The turning bell of a quadcopter motor needs an end piece that joins its magnet ring to its shaft. Heights are from the motor's foot. The shaft has a 6.03 mm seat above a 7.5 mm flange at 13.5 mm, and the propeller's hub is clamped down at 16.7 mm. A steel ring, 27.9 mm outside and 25.9 mm inside, ends at 12.3 mm.

Inside the ring go fourteen magnets, 4.2 mm wide, evenly spaced with their tops at 11 mm. The fixed stator is 22 mm across up to 11 mm, and its coils, within a 20.2 mm circle, reach 12.8 mm. They are cooled only by air from the propeller. The piece passes 0.12 N·m at up to 26,000 rpm and must run true. 4,000 a year.

At 26,000 rpm any error of centring shakes the craft, so the bore and the ring's seat are both turned. I take 7075 aluminium, which bears the press fit in a slim hub.

The hub is 10 mm across with a 6 mm bore, about 0.03 mm tight on the shaft. The nut's clamping load goes straight down through it to the flange. A spigot of 25.86 mm reaches 2.5 mm into the steel ring and centres it, with room for adhesive. Fourteen slots, 4.3 mm wide, are milled into the spigot's foot, so each magnet finds its place and height without a jig.

Four spokes join hub and rim, 1.4 mm wide at the hub and 6 mm at the rim. Each passes only 120 / 4 / 5 = 6 N at the hub, so most of the space between hub and rim can be open to cooling air. The underside clears the coils by 0.7 mm.

CAD program (CadQuery, mm):

```python
"""Bell cap."""

import cadquery as cq

MOTOR_D, SEAT_Z = 27.9, 16.7
STATOR_H = 5
STATOR_Z = 6
RING_Z, RING_H, RING_WALL = 5.5, 6.8, 1
MAGNETS = 14
MAGNET_W = 4.2
GLUE_GAP = 0.04
CAP_Z, CAP_SPIGOT, CAP_BORE_D = RING_Z + RING_H, 2.5, 23.2  # the spigot locates the ring
MAGNET_SLOT_W, MAGNET_TOP = MAGNET_W + 0.1, STATOR_Z + STATOR_H  # a slot in the spigot sets each magnet's place and height
CAP_UNDER_Z, CAP_RIM_Z, SPOKE_Z, CAP_HUB_D = 13.5, 13.8, (15, 16.3), 10
SPOKES, SPOKE_W, WINDOW_R = 4, (1.4, 6), 1.1  # width at the hub and at the rim
SHAFT_SEAT_D = 6
LEAD_IN = 0.3


def turned(profile):
    """A round piece from its half section, given as radius and height."""
    return cq.Workplane("XZ").polyline(profile).close().revolve(360, (0, 0, 0), (0, 1, 0))


def cap_window(z, outside):
    """The gap between the spokes on +x and +y, from the hub out to a diameter, upwards from z."""
    hub, rim = CAP_HUB_D / 2, MOTOR_D / 2
    flare = (SPOKE_W[1] - SPOKE_W[0]) / 2 / (rim - hub)
    apex, far = hub - SPOKE_W[0] / 2 / flare, MOTOR_D
    plane = cq.Workplane("XY", origin=(0, 0, z))
    ring = plane.circle(outside / 2).circle(hub).extrude(SEAT_Z)
    return (
        plane.polyline([(apex, 0), (far, flare * (far - apex)), (flare * (far - apex), far), (0, apex)])
        .close()
        .extrude(SEAT_Z)
        .intersect(ring)
        .edges("|Z")
        .fillet(WINDOW_R)
    )


bore, spigot, c = SHAFT_SEAT_D / 2, MOTOR_D / 2 - RING_WALL - GLUE_GAP / 2, LEAD_IN
foot = CAP_Z - CAP_SPIGOT
profile = [(bore + c, CAP_UNDER_Z), (CAP_BORE_D / 2, CAP_UNDER_Z), (CAP_BORE_D / 2, foot), (spigot - c, foot), (spigot, foot + c), (spigot, CAP_Z), (MOTOR_D / 2, CAP_Z),
           (MOTOR_D / 2, CAP_RIM_Z), (MOTOR_D / 2 - 0.5, SPOKE_Z[0]), (CAP_HUB_D / 2, SPOKE_Z[1]), (CAP_HUB_D / 2, SEAT_Z), (bore, SEAT_Z), (bore, CAP_UNDER_Z + c)]
cap = turned(profile)
for z, outside in ((CAP_RIM_Z, MOTOR_D + 6), (foot, CAP_BORE_D)):
    window = cap_window(z, outside)
    for i in range(SPOKES):
        cap = cap.cut(window.rotate((0, 0, 0), (0, 0, 1), i * 360 / SPOKES))

magnet_slots = (
    cq.Workplane("XY", origin=(0, 0, foot))
    .polarArray(spigot, 0, 360, MAGNETS)
    .rect(4, MAGNET_SLOT_W)
    .extrude(MAGNET_TOP - foot)
)
cap = cap.cut(magnet_slots)

result = cap
```
